The folding arms of our drone need a detent that holds them open in flight against 0.4 N m. You design the sliding half.

Below it is a fixed post with two lobes, 1.3 mm high and 10.65 mm across, on a floor that I call z = 0. Their ramps rise at 55°. When the arm is seated, the ramps touch a 1 mm radius about a horizontal line through the axis, at z = 1.45. A 4 mm pin, up to 4.12 mm at its foot, stands in the middle.

A spring of 8.5 mm outside diameter presses down from above with 88 N, and 117 N on the lobes. The arm's bore is 11.15 mm, narrowing to 11 mm at z = 9. In it stand four ribs up to 1.5 mm wide, reaching in to a radius of 4.45 mm, at 45° to that line. They turn your piece.

Greased, in the open air, folded several times a day. 60,000 a year.

The piece turns with the ribs, slides along them and rubs on steel under up to 117 N. That asks for a hard surface on a small, intricate shape, 60,000 times a year. I choose metal injection moulding in 420 stainless, hardened to 50 HRC and tumbled smooth.

A ridge with a 1 mm nose radius crosses the underside and lies against both ramps. It touches between radii of 3 and 5.2 mm, 4.1 on average. The hold is 88 x tan 55° x 4.1 = 0.52 N m before friction, above the 0.4 required. Riding over the lobes lifts it by 0.85 mm.

Above the ridge is a 1.1 mm disc with a cup wall round the spring, 8.8 mm inside and 10.65 outside. The wall is 5.3 mm tall above the disc, so the piece doesn't tip and jam. Four slots of 1.6 mm run its full height for the ribs.

The 4.3 mm centre hole slides on the pin with about 0.2 mm of play. The arm's bore leaves the cam over 0.3 mm, so the pin guides the cam, not the bore.

The part in build123d (millimetres):

```python
"""Hinge cam. A slotted cup round the spring that slides on the arm's ribs. Its ridge rides over the post's lobes, greased, and holds the arm with about 1 N m. The post's floor, z = 0 in the brief, lies at z = -6 here."""

import math
from build123d import *

HINGE_PIN = 4
CAM_FLOOR = -6
CAM_RISE = 1.3
CAM_GAP = 0.45
CAM_NOSE = 1
CAM_D = 10.65
CAM_BORE = 8.8
CAM_DISC = 1.1
CAM_RIM_Z = 2
CAM_SLOT = 1.6
CAM_AXIS_Z, CAM_UNDER = CAM_FLOOR + CAM_GAP + CAM_NOSE, CAM_FLOOR + CAM_RISE + 0.3
CAM_TOP = CAM_UNDER + CAM_DISC


def rise(angle):
    return math.tan(math.radians(angle))


def rect(x0, x1, y0, y1, r=0):
    return [(x0, y0, r), (x1, y0, r), (x1, y1, r), (x0, y1, r)]


def oblong(length, width, r=0):
    return rect(-length / 2, length / 2, -width / 2, width / 2, r)


def outline(points, z=0, inset=0):
    """A closed wire through corners (x, y) or (x, y, radius), moved inward by inset."""
    corners = [Vector(p[0], p[1], z) for p in points]
    hand = math.copysign(1, sum(a.cross(b).Z for a, b in zip(corners, corners[1:] + corners[:1])))
    turns = []
    for k, corner in enumerate(corners):
        come, go = (corner - corners[k - 1]).normalized(), (corners[(k + 1) % len(corners)] - corner).normalized()
        corner += Vector(0, 0, hand).cross(come + go) * (inset / (1 + come.dot(go)))
        r = points[k][2] if len(points[k]) > 2 else 0
        if r:
            r = max(r - inset * math.copysign(1, come.cross(go).Z * hand), 0.2)
            half = math.acos(come.dot(go)) / 2
            turns.append((corner - come * r * math.tan(half), corner + (go - come).normalized() * r * (1 / math.cos(half) - 1), corner + go * r * math.tan(half)))
        else:
            turns.append((corner,))
    edges = []
    for turn, after in zip(turns, turns[1:] + turns[:1]):
        if len(turn) > 1:
            edges.append(Edge.make_three_point_arc(*turn))
        edges.append(Edge.make_line(turn[-1], after[0]))
    return Wire(edges)


def prism(points, z0, z1, draft=0):
    """The outline stands at z0 and narrows toward z1 by the draft."""
    if not draft:
        return Solid.extrude(Face(outline(points, z0)), (0, 0, z1 - z0))
    return Solid.make_loft([outline(points, z0), outline(points, z1, abs(z1 - z0) * rise(draft))], ruled=True)


def turned(profile):
    """A solid of revolution about Z from corners (radius, z)."""
    return Solid.revolve(Face(Plane.XZ * outline(profile)), 360, Axis.Z)


def peg(d, z0, z1, draft=0, at=(0, 0)):
    """Round, d across at z0, narrowing toward z1 by the draft."""
    return Pos(at[0], at[1]) * turned([(0, z0), (d / 2, z0), (d / 2 - abs(z1 - z0) * rise(draft), z1), (0, z1)])


def ring(bore, d, z0, z1):
    return turned([(bore / 2, z0), (d / 2, z0), (d / 2, z1), (bore / 2, z1)])


def cut(*tools):
    add(list(tools), mode=Mode.SUBTRACT)


ALONG_X = Plane.YZ.location  # outlines in (y, z), heights along x

with BuildPart() as cam:
    add(peg(CAM_D, CAM_UNDER, CAM_RIM_Z))
    cut(peg(CAM_BORE, CAM_TOP, CAM_RIM_Z))
    with PolarLocations(0, 4, 45):
        add(prism(rect(CAM_BORE / 2 - 0.15, CAM_D, -CAM_SLOT / 2, CAM_SLOT / 2), CAM_UNDER, CAM_RIM_Z), mode=Mode.SUBTRACT)
    ridge = ALONG_X * peg(2 * CAM_NOSE, -6, 6, at=(0, CAM_AXIS_Z)) + prism(oblong(12, 2 * CAM_NOSE), CAM_AXIS_Z, CAM_UNDER + 0.5)
    add(ridge & ring(6, CAM_D - 0.2, CAM_FLOOR, CAM_TOP))
    with Locations((0, 0, CAM_TOP)):
        Hole(HINGE_PIN / 2 + 0.15)

result = cam.part
```
